Three compressed-air devices hang in a row, and this piece joins each to the next, carrying both the air and the pull between them. From the plane midway between two devices, their port faces lie 6.25 mm to either side, each with a female G 1 1/2 thread (47.8 mm, pitch 2.309 mm) cut 19 mm deep; once the joint is drawn tight against both faces, the bowls under the devices must hang plumb, and a spanner has only the gap between the faces. It passes 4,000 l/min of free air at 6 bar, sees 30 bar at proof, which pulls with 5.4 kN over the thread, and lives in wet, oily air at 5 to 50 °C; two go into each of 3,000 units, so 6,000 a year.

With only 12.5 mm between the faces there is no room for a union, so the joint is one solid piece with a thread at each end. I turn it from brass C360, which cuts freely and stands wet air, and nickel-plate it.

A 50 mm hexagon fills the 12.5 mm gap. It gives the spanner its full width, and its two sides are the shoulders that set the distance between the devices. The thread starts are timed, so that the shoulders seat with the bowls plumb.

Each thread is 18 mm long, 1 mm short of the port's thread, so it can't bottom before the shoulder seats. A 3.7 mm relief lets the shoulder come right up to the face.

The 35 mm bore has 962 mm². At 6 bar the flow is 4,000/60/7 = 9.5 l/s, only 10 m/s. The wall left at the relief is 4.65 mm, and proof puts 5.4 kN/579 mm² = 9 MPa on it.

The part in FreeCAD (millimetres):

```python
"""Double nipple."""

import math
import FreeCAD as App
import Part
from FreeCAD import Vector


class Thread:
    """A screwed joint, measured from its shoulder."""
    def __init__(self, d, pitch, length):
        self.d, self.pitch, self.length = d, pitch, length
        self.relief = round(1.6 * pitch, 1)
        self.root = round(d - 1.5 * pitch, 1)


DEVICE_X = 135
PORT = Thread(47.8, 2.309, 18)  # ISO 228 G 1 1/2, between the devices; timed, so that the shoulders seat with the bowls plumb
HEAD_L = 125
NIPPLE_AF, NIPPLE_BORE = 50, 35  # DN 35, fitted with thread sealant
BODY_L = 120


def turned(*points):
    """A solid about z from its half section (r, z)."""
    half = [Vector(r, 0, z) for r, z in points]
    face = Part.Face(Part.makePolygon(half + half[:1]))
    return face.revolve(Vector(0, 0, 0), Vector(0, 0, 1), 360)


def cored(outline):
    """The solid between an outline and the axis."""
    return turned((0, outline[0][1]), *outline, (0, outline[-1][1]))


def groove(root, z, width):
    return turned((root / 2, z), (root / 2 + 6, z), (root / 2 + 6, z + width), (root / 2, z + width))


def stud(thread, z=0):
    """The outline of a male thread, from its tip up to a shoulder at z."""
    r, lead = thread.d / 2, 0.7 * thread.pitch
    return [(r - lead, z - thread.length), (r, z - thread.length + 1.2 * thread.pitch), (r, z)]


def relief(thread, z=0):
    return groove(thread.root, z - thread.relief, thread.relief)


def hexagon(across, z, height):
    r = across / 2 / math.cos(math.radians(30))
    corners = [Vector(r * math.cos(math.radians(60 * i)), r * math.sin(math.radians(60 * i)), z) for i in range(6)]
    return Part.Face(Part.makePolygon(corners + corners[:1])).extrude(Vector(0, 0, height))


NIPPLE_HEX = DEVICE_X - HEAD_L / 2 - BODY_L / 2
NIPPLE_OUTSIDE = [*stud(PORT, -NIPPLE_HEX / 2), (NIPPLE_AF / 2 - 0.2, -NIPPLE_HEX / 2), (NIPPLE_AF / 2 + 4, -NIPPLE_HEX / 2 + 1.5)]

nipple = cored([*NIPPLE_OUTSIDE, (NIPPLE_AF / 2 + 4, 0)])
nipple = nipple.common(hexagon(NIPPLE_AF, -NIPPLE_AF, NIPPLE_AF))
nipple = nipple.cut(relief(PORT, -NIPPLE_HEX / 2))
nipple = nipple.fuse(nipple.mirror(Vector(0, 0, 0), Vector(0, 0, 1))).removeSplitter()
nipple = nipple.cut(Part.makeCylinder(NIPPLE_BORE / 2, 2 * NIPPLE_AF, Vector(0, 0, -NIPPLE_AF)))

result = nipple
Part.show(result)
```
